- Links the two steering arms of a small outdoor robot, so that both front wheels turn together.
- Ball centres: 694 apart with the wheels straight.
- At each end sits a bought rod end with a female M8 thread. Its shank ends 36 from the ball's centre, its thread is 16 deep, and 13 of that must be engaged. A 4 mm jam nut locks it.
- Toe is set once at assembly and again after repairs, with one end unhooked.
- Worst load: 1,200 N of push or pull, when the servo stalls against a blocked wheel. Factor of three against buckling.
- It hangs low behind the bumper, in spray and grit.
- Needed: 100 a year.

Buckling decides the thickness. Over 694 mm, a 12 mm steel bar buckles at π² × 210,000 × 1,018 / 694² = 4,380 N, which is 3.6 times the load. A 10 mm bar would buckle at 2,110 N, short of the factor of three.

So I take 12 mm bright C45 bar, cut to 651, and turn only its ends. Each end has 24 mm turned down for the M8 thread, with a relief of 6.2 at the shoulder where the thread runs out. There the pull gives 1,200 N on 30 mm², or 40 MPa.

Of the thread, 14.5 sit in the rod end and 4 under the jam nut, and the rest is for setting toe. Half a turn of a rod end changes the length by 0.6. With just 13 engaged at 694, the rod could only be made shorter: the first half turn outward would leave 12.4. With 14.5, each rod end can go 1.5 either way: out until 13 are left, or in until all 16 are used. Bright bar needs no work between the ends, and zinc plating protects it.

CAD program (CadQuery, mm):

```python
"""Tie rod."""

import cadquery as cq

KINGPIN_X = 320
STEER_EYE = (27, 75)
ROD_END_L = 36
ROD_THREAD = 24
ROD_ENGAGED = 14.5  # between the 13 needed and the 16 there are, to set toe either way
EYE_X = KINGPIN_X + STEER_EYE[0]
TIE_ROD_L = 2 * EYE_X

centres = TIE_ROD_L

a, b = ROD_END_L - ROD_ENGAGED, centres - ROD_END_L + ROD_ENGAGED
rod = (
    cq.Workplane("XY", origin=(0, 0, a + ROD_THREAD))
    .circle(12 / 2)
    .extrude(b - a - 2 * ROD_THREAD)
    .edges("%CIRCLE")
    .chamfer(0.5)
)
for end in ("<Z", ">Z"):
    rod = rod.faces(end).workplane().circle(6.2 / 2).extrude(3)
    rod = rod.faces(end).workplane().circle(8 / 2).extrude(ROD_THREAD - 3)
    rod = rod.faces(end).edges().chamfer(0.8)

result = rod
```
